The floor of a workstation's base box, which holds the electrics and carries about 220 kg of machine. Datum: x to the rear, y along from the outer face of the right end plate, z up from the deck.

- Stands on four 40 mm feet with M6 bolts at x -290 and 300, y 100 and 1375; feet end at z -170.
- End plates: inner faces at y 12 and 1463. M5 screws come through at x -306, -248, -163, 126 and 184, z -165, and reach 13 mm in.
- Back wall: face at x 344. M5 screws at y 107.5, 527.5, 947.5 and 1367.5, z -165, reach 10 mm in.
- Front: free to x -415.
- A bulkhead stands on it at x 120 to 132; the fan-cooled space behind must stay closed below.
- An earth wire drops through at x -10, y 1125, and the rinse cup's 4 mm drain tube at x -40, y 1080.
- Under 25 kg, for lifting in.
- 30 a year.

The floor ties the end plates and back wall together and passes their load to the feet. All those screws enter its edges, so the edge threads set the thickness. I take 10 mm 6061-T6 plate, which leaves 2.5 mm of metal on either side of an M5 thread.

A plain plate of 739 x 1,451 x 10 mm weighs 29 kg, too much. Two openings of 290 x 460 mm in front of the bulkhead take out 7 kg and leave about 22. They stay clear of the feet, and the earth wire and the drain tube drop through one of them. Their corners have 30 mm radii. Behind the bulkhead the plate is closed except for bolt holes.

The outline and openings are laser-cut. The edge holes can't be, so they are drilled in a jig and tapped: five in each end and four at the rear. The feet's bolts pass through 6.6 mm holes.

The model, in FreeCAD:

```python
"""Base floor."""

import FreeCAD as App
import Part
from FreeCAD import Vector

DOWN = Vector(0, 0, -1)
FRONT = Vector(-1, 0, 0)
FAR = Vector(0, 1, 0)
PITCH = {5: 0.8}
CLEAR = {6: 6.6}


def pm(size, middle=0):
    return (middle - size, middle + size)


def row(count, pitch, middle=0):
    return [middle + pitch * (i - (count - 1) / 2) for i in range(count)]


BEARER_YS = (100, 1375)
BASE_L = 1475
END_T = 12
BASE_Y, BASE_MID = (END_T, BASE_L - END_T), BASE_L / 2
FLOOR_X = (-395, 344)
FLOOR_Z = (-170, -160)
FLOOR_T = FLOOR_Z[1] - FLOOR_Z[0]
BACK_X = (344, 354)


def oblong(u, v, radius=0):
    """A block of the floor's thickness, with its upright edges rounded."""
    block = Part.makeBox(u[1] - u[0], v[1] - v[0], FLOOR_T, Vector(u[0], v[0], FLOOR_Z[0]))
    if radius:
        block = block.makeFillet(radius, [e for e in block.Edges if e.BoundBox.ZLength > FLOOR_T / 2])
    return block


def threaded(seat, way, d, depth, start=0):
    """Tapped holes, drawn at the major diameter; a blind one is drilled three pitches deeper."""
    r, core, drilled = d / 2, (d - PITCH[d]) / 2, depth + 3 * PITCH[d]
    thread = Part.makeCylinder(r, depth - start, seat + way * start, way)
    drill = Part.makeCylinder(core, drilled - depth, seat + way * depth, way)
    tip = Part.makeCone(core, 0, 0.6 * core, seat + way * drilled, way)
    return thread.multiFuse([drill, tip])


floor = oblong(FLOOR_X, BASE_Y)
for y in (390, 1085):
    floor = floor.cut(oblong((-270, 20), pm(230, y), 30))

# Clearance holes for the M6 base bolts
for x in (-290, 300):
    for y in BEARER_YS:
        floor = floor.cut(Part.makeCylinder(CLEAR[6] / 2, FLOOR_T, Vector(x, y, FLOOR_Z[1]), DOWN))

# M5 x 25 end screws, at both ends
for x in (-306, -248, -163, 126, 184):
    for y, way in ((0, FAR), (BASE_L, -FAR)):
        floor = floor.cut(threaded(Vector(x, y, -165), way, 5, 25 + 2 * PITCH[5], END_T))

# M5 x 20 back screws
for y in row(4, 420, BASE_MID):
    floor = floor.cut(threaded(Vector(BACK_X[1], y, -165), FRONT, 5, 20 + 2 * PITCH[5], BACK_X[1] - BACK_X[0]))

result = floor
Part.show(result)
```
